This part covers a drone's motor controller and carries the motor on top.

Datum: the motor's axis, on the plate that closes the part from below; x outward along the arm.
- Plate: x = -93 to 51, y = ±35, with 4.5 mm holes at x = -87, -40 and 45, y = ±30.
- Controller: x = -85 to 43, y = ±24, 13 mm high. A plug collar and rubber flange above it need another 2.5, and 1 of air.
- Motor: a flat 74 mm base with four M4 threads on a 60 mm circle, at 45 degrees to the arm. Its 28 mm bearing stands out by 1 and must centre it; the shaft's end needs a 25 mm opening, in which its screw turns and reaches 5.9 below the base. The motor is open to water, and its bearings have rubber seals. An O-ring of 34 mm bore seals on this part.
- The plug's rubber bush passes through a slot 28 across the arm by 11, centred at x = -27.
- Peak thrust 255 N, torque 11 N m.
- Hosed down, IP67. 1,200 a year.

The motor's pull and the water seal both need a stiff, flat seat, so this is a metal box, milled from 6061 and painted. At 1,200 a year that avoids a casting die, and the bearing seat is cut in the same material.

The contents need 13 + 1 + 2.5 = 16.5 mm of height. With a 3 mm roof that makes a box 19.5 high. But the shaft's screw hangs 5.9 - 3 = 2.9 below the roof, so there it would turn 16.5 - 13 - 2.9 = 0.6 above the controller. That misses the 1 of air by 0.4, so the box is 22 high, with a cup round the screw, described at the end. The pocket opens downward, with 3.5 mm corners for the cutter.

Walls are 3.8 mm and swell round six blind M4 threads. A groove 2 mm wide and 1.15 deep runs round the rim inside the screws. It squeezes a 1.5 mm cord by 23% when metal meets metal, so the screw holes stay on the wet side.

On the roof a 28.1 mm recess, 1 deep, centres the bearing round the 25 mm opening. The ring outside it is left flat for the O-ring. The four motor screw holes lie outside that ring, so their screws must be sealed when they are fitted.

A 25 mm hole right through the roof misses IP67: only the bearings' seals would shut it, and these keep out splashes, not standing water. So the opening is a blind cup under the roof, with 2 mm walls and a 1.5 mm floor. With 0.6 of air under the screw and 1 over the controller, that takes 0.6 + 1.5 + 1 = 3.1 where a box 19.5 high has 0.6, so this one is 2.5 higher. Motor and propeller rise by as much. To reach as far into the controller, the plug needs a nose 10.5 long instead of 8, which is asked of its designer. Water that seeps past the bearings' seals can't reach the controller, but it stays in the cup, under the lower bearing, until the motor is taken off.

CAD program (FreeCAD, mm):

```python
"""ESC housing. z = 0 is the arm's axis, 28.5 below the brief's datum on the plate; z points up."""

import math
import FreeCAD as App
import Part
from FreeCAD import Vector

SIDES = (1, -1)
PITCH = {3: 0.5, 4: 0.7, 5: 0.8, 6: 1}  # metric coarse
CLEAR = {3: 3.4, 4: 4.5, 5: 5.5, 6: 6.6}  # clearance holes
MOUNT_D = 52
BOX_X, BOX_HALF, BOX_CORNER, BOX_WALL, BOX_ROOF = (-93, 51), 35, 6, 3.8, 3
COVER_Z, COVER_T, BOX_TOP = MOUNT_D / 2, 2.5, 50.5
BOX_Z = COVER_Z + COVER_T
BOX_SCREWS = tuple((x, s * 30) for x in (-87, -40, 45) for s in SIDES)
BOSS_R, BOX_TAP, BOX_CHAMFER, RECESS_D = 5.7, 9, 1.5, 28.1
POCKET_CORNER = 3.5
CORD_GROOVE = (2, 1.15)
LIP_D = 25
CUP_WALL, CUP_FLOOR, CUP_DEEP = 2, 1.5, 6.5  # blind cup in which the shaft's screw turns, 0.6 above its floor
BEARING_Z = (49.5, 75.5)
BASE_PCD = 60
PHASE_R = 27
PHASE_SLOT = (28, 11)


def sin(degrees):
    return math.sin(math.radians(degrees))


def cos(degrees):
    return math.cos(math.radians(degrees))


def polar(radius, degrees):
    return radius * cos(degrees), radius * sin(degrees)


def circle_of(diameter, count, start=0):
    return [polar(diameter / 2, start + k * 360 / count) for k in range(count)]


def drill_depth(size, depth):
    """How deep the tap drill's full diameter goes for a thread of that depth."""
    return depth + 2.5 * PITCH[size]


def tapped(size, depth):
    """A blind tapped hole from z = 0 up."""
    r, core, end = size / 2, (size - PITCH[size]) / 2, drill_depth(size, depth)
    points = [(0, 0), (r, 0), (r, depth), (core, depth), (core, end), (0, end + 0.6 * core), (0, 0)]
    section = Part.Face(Part.makePolygon([Vector(x, 0, z) for x, z in points]))
    return section.revolve(Vector(0, 0, 0), Vector(0, 0, 1), 360)


def cylinder_down(radius, depth, x=0, y=0):
    """A cylinder from the top of the box down."""
    return Part.makeCylinder(radius, depth, Vector(x, y, BOX_TOP - depth))


def arc_points(centre, radius, start, end):
    """Start, middle and end of the short arc between two directions."""
    start, end = Vector(start).normalize(), Vector(end).normalize()
    middle = (start + end).normalize()
    return [centre + d * radius for d in (start, middle, end)]


def fillet_centre(boss, wall, side):
    """Centre of the fillet between a screw boss and a wall, before (-1) or after (1) the boss."""
    normal, distance = wall
    along = Vector(-normal.y, normal.x, 0)
    out = distance - boss.dot(normal) - POCKET_CORNER
    return boss + normal * out + along * (side * math.sqrt((BOSS_R + POCKET_CORNER) ** 2 - out ** 2))


def box_pocket(aside=0):
    """The controller's room, between the screw bosses, with its outline moved outwards by aside."""
    left = (Vector(-1, 0, 0), -BOX_X[0] - BOX_WALL)
    right = (Vector(1, 0, 0), BOX_X[1] - BOX_WALL)
    front = (Vector(0, -1, 0), BOX_HALF - BOX_WALL)
    back = (Vector(0, 1, 0), BOX_HALF - BOX_WALL)
    # counterclockwise from the front left boss
    screws = BOX_SCREWS[1::2] + BOX_SCREWS[-2::-2]
    walls_before = (left, front, front, right, back, back)
    walls_after = (front, front, right, back, back, left)
    arcs = []
    for (x, y), before, after in zip(screws, walls_before, walls_after):
        boss = Vector(x, y, BOX_Z)
        first, last = fillet_centre(boss, before, -1), fillet_centre(boss, after, 1)
        arcs.append(arc_points(first, POCKET_CORNER + aside, before[0], boss - first))
        arcs.append(arc_points(boss, BOSS_R - aside, first - boss, last - boss))
        arcs.append(arc_points(last, POCKET_CORNER + aside, boss - last, after[0]))
    edges = []
    for i, points in enumerate(arcs):
        edges.append(Part.Arc(*points).toShape())
        if i % 3 == 2:  # along the wall to the next boss
            edges.append(Part.LineSegment(points[2], arcs[(i + 1) % len(arcs)][0]).toShape())
    return Part.Face(Part.Wire(edges))


def phase_outline(z):
    """Section of the phase plug's way, in plan."""
    r = PHASE_SLOT[1] / 2
    y = PHASE_SLOT[0] / 2 - r
    x1, x2 = -PHASE_R - r, -PHASE_R + r
    a, b, c, d = Vector(x2, -y, z), Vector(x2, y, z), Vector(x1, y, z), Vector(x1, -y, z)
    return Part.Face(Part.Wire([
        Part.LineSegment(a, b).toShape(),
        Part.Arc(b, Vector(-PHASE_R, y + r, z), c).toShape(),
        Part.LineSegment(c, d).toShape(),
        Part.Arc(d, Vector(-PHASE_R, -y - r, z), a).toShape(),
    ]))


box = Part.makeBox(BOX_X[1] - BOX_X[0], 2 * BOX_HALF, BOX_TOP - BOX_Z, Vector(BOX_X[0], -BOX_HALF, BOX_Z))
uprights = [e for e in box.Edges if abs(e.Vertexes[0].Z - e.Vertexes[1].Z) > 1]
box = box.makeFillet(BOX_CORNER, uprights)
box = box.makeChamfer(BOX_CHAMFER, [e for e in box.Edges if e.CenterOfMass.z > BOX_TOP - 0.01])
box = box.cut(box_pocket().extrude(Vector(0, 0, BOX_TOP - BOX_ROOF - BOX_Z)))

# the cord's groove follows the middle of the housing's rim
groove_up = Vector(0, 0, CORD_GROOVE[1])
groove = box_pocket(BOX_WALL / 2 + CORD_GROOVE[0] / 2).extrude(groove_up)
groove = groove.cut(box_pocket(BOX_WALL / 2 - CORD_GROOVE[0] / 2).extrude(groove_up))
box = box.cut(groove)

# the cup keeps the motor's water from the controller
box = box.fuse(cylinder_down(LIP_D / 2 + CUP_WALL, CUP_DEEP + CUP_FLOOR)).removeSplitter()
box = box.cut(cylinder_down(RECESS_D / 2, BOX_TOP - BEARING_Z[0]))  # the lower bearing centres the motor
box = box.cut(cylinder_down(LIP_D / 2, CUP_DEEP))
for x, y in circle_of(BASE_PCD, 4, 45):
    box = box.cut(cylinder_down(CLEAR[4] / 2, BOX_ROOF, x, y))
box = box.cut(phase_outline(BOX_TOP - BOX_ROOF).extrude(Vector(0, 0, BOX_ROOF)))
screw_hole = tapped(4, BOX_TAP)
for x, y in BOX_SCREWS:
    box = box.cut(screw_hole.translated(Vector(x, y, BOX_Z)))

result = box.removeSplitter()
Part.show(result)
```
